A drone's camera hangs on silicone rings that keep rotor vibration away from it. In each of four isolators, six rings loop over a flat metal bar. This plate lies between that bar and the hub and keeps the rings in their places.

Requirements, from the middle of the bar:
- M3 screws at ±25.5 mm pass through bar and plate into the hub.
- The rings have a 12 mm bore and a 3 mm cord. They stand upright across the bar in three touching pairs, at -9.5, 0 and 9.5 mm.
- The bar is 7 mm wide and touches the rings' bores with its upper edges. The rings' tops pass up through the plate into an opening in the hub.
- The bar carries the camera's weight. The plate takes only side load, about 10 N.
- The rings must not chafe.
- 1,600 a year.

With the weight on the bar, this plate only has to space the rings, so 2 mm phenolic laminate is enough and saves weight over metal.

Each pair of rings gets one slot. Two cords are just over 6 mm wide, so the slot is 6.2 mm and the rings can't lean. Where it enters the plate a ring is 15.1 mm across, and a 16 mm slot leaves at least 0.4 mm at each end. The slot corners have a 1.2 mm radius, which calls for a 2 mm cutter.

With at most 0.2 mm of play, the silicone rubs on the slots' edges, and square ones would chafe it. These edges therefore have a 0.5 mm radius on both faces, which still leaves 1 mm of straight wall to guide the rings. A corner-rounding cutter makes it, with the plate turned over for the second face.

At 9.5 mm pitch, 3.3 mm of laminate remains between slots, 2.3 mm of it flat. I leave 3 mm beyond their ends, which makes the body 22 mm wide. Outside the rings only the screws need support, so the plate narrows to two 8 mm ears with 3.2 mm holes. The inner corners where ears meet body are rounded.

The model, in CadQuery:

```python
"""Isolator upper plate."""

import cadquery as cq

PLATE = 2
M3_CLEAR = 3.2
ISOLATOR_HOLES = (60, 111)
ORING_PITCH = 9.5
ISOLATOR_WIDE = 22
ISOLATOR_SLOT = (6.2, 16)
SLOT_ROUND = 0.5  # on both faces, so that the edges don't chafe the rings
ISOLATOR_UPPER_PITCH = ISOLATOR_HOLES[1] - ISOLATOR_HOLES[0]

pitch = ISOLATOR_UPPER_PITCH
middle = 2 * ORING_PITCH + ISOLATOR_SLOT[0] + 5

ears = cq.Workplane("XY").slot2D(pitch + 8, 8).extrude(PLATE)
slots = (
    cq.Workplane("XY")
    .rarray(ORING_PITCH, 1, 3, 1)
    .rect(*ISOLATOR_SLOT)
    .extrude(PLATE)
    .edges("|Z")
    .fillet(1.2)
)

plate = (
    cq.Workplane("XY")
    .rect(middle, ISOLATOR_WIDE)
    .extrude(PLATE)
    .edges("|Z")
    .fillet(3)
    .union(ears)
)

# The inner corners between the ears and the middle
plate = (
    plate.edges("|Z")
    .filter(lambda e: abs(abs(e.Center().x) - middle / 2) < 0.01 and abs(e.Center().y) < 5)
    .fillet(1.2)
)

plate = (
    plate.faces(">Z")
    .workplane(origin=(0, 0, PLATE))
    .pushPoints([(-pitch / 2, 0), (pitch / 2, 0)])
    .hole(M3_CLEAR)
    .cut(slots)
)

# The slots' outlines on both faces
reach = (ORING_PITCH + ISOLATOR_SLOT[0] / 2 + 0.5, ISOLATOR_SLOT[1] / 2 + 0.5)
result = (
    plate.faces("|Z")
    .edges(
        cq.selectors.BoxSelector(
            (-reach[0], -reach[1], -1), (reach[0], reach[1], PLATE + 1), boundingbox=True
        )
    )
    .fillet(SLOT_ROUND)
)
```
